- Four of these carry a centrifuge's motor and rotor, about 0.2 kg together, and keep their shaking out of the housing.
- Running speed is 7000 rpm. Resonances should lie well below it, which asks for 1 to 2 N/mm per mount, up and down as well as sideways.
- Datum: the mount's axis and the mid-plane of the bracket's sheet; up is plus.
- Bracket: 1.5 mm steel with a 14 mm hole.
- Housing boss: 7 mm across, coming from above and ending at −8.5 on a 16 mm washer. Its narrow ribs, 8.6 mm across, end at −6.1; its wide ribs, 17 mm across, end at +3.75.
- At least 1 mm of free travel each way, then a soft stop.
- 5 to 40 °C; 120,000 a year.

A solid grommet of this size would be far too stiff for 1 to 2 N/mm, so the rubber works as thin walls. Sideways, a tube of 14 mm outside and 1 mm wall gives; up and down, a flat web 0.9 mm thick at its lower end. I estimate 1.5 N/mm both ways in natural rubber of 40 Shore A, to be tested.

Two 17 mm flanges grip the 1.5 mm sheet between them. The hub has a 6.8 mm bore, tight on the 7 mm boss, and is held between the narrow ribs and the washer.

The stops cost no extra pieces. After 1.5 mm upward the top flange meets the wide ribs; after 1.5 mm downward the tube's foot lands on the washer. Both contacts are rubber.

It is pressed round a core pin, between halves that open sideways from a plane through the axis; the groove for the sheet would lock halves that open endways. The bore only widens upward, so that pin draws straight out.

The model, in build123d:

```python
"""Isolator. The bracket rides on a thin tube, which gives sideways, and a flat web, which gives up and down: 1.5 N/mm each way.
With either of the centrifuge's two rotors, the last critical speed is passed near 4000 rpm. The tube's foot lands on the washer as the lower stop."""

from build123d import *

BIG_BOSS_D = 7
MOTOR_Z = 70
SHEET = 1.5
HAT_DROP = 20
MOUNT_HOLE = 14
MOUNT_D = 17
MOUNT_HUB = 8.6
MOUNT_WALL, MOUNT_LIP, MOUNT_DROP, MOUNT_WEB, MOUNT_ROOM, MOUNT_TIGHT = 1, 1.5, 7, 0.9, 1.5, 0.2  # the room is the free travel each way
MOUNT_Z = MOTOR_Z - HAT_DROP + SHEET / 2
KEEPER_Z = MOUNT_Z - MOUNT_DROP - MOUNT_ROOM


def turned(*points, blends=None):
    """A profile turned about z; blends gives the radius at some of its corners."""
    with BuildPart() as body:
        with BuildSketch(Plane.XZ) as profile:
            Polygon(*points, align=None)
            for corner, radius in (blends or {}).items():
                fillet(profile.vertices().sort_by_distance((*corner, 0))[0], radius)
        revolve(axis=Axis.Z)
    return body.part


tube, bore, grip, web = MOUNT_HOLE / 2, MOUNT_HOLE / 2 - MOUNT_WALL, (BIG_BOSS_D - MOUNT_TIGHT) / 2, MOUNT_WEB - MOUNT_DROP
top, foot = SHEET / 2 + MOUNT_LIP, KEEPER_Z - MOUNT_Z
collar = (MOUNT_D / 2, top), (MOUNT_D / 2, SHEET / 2), (tube, SHEET / 2)

result = turned((bore, top), *collar, *[(r, -z) for r, z in reversed(collar)], (tube, -top), (tube, -MOUNT_DROP), (MOUNT_HUB / 2, -MOUNT_DROP),
              (MOUNT_HUB / 2, foot), (grip, foot), (grip, web), (bore, web))
```
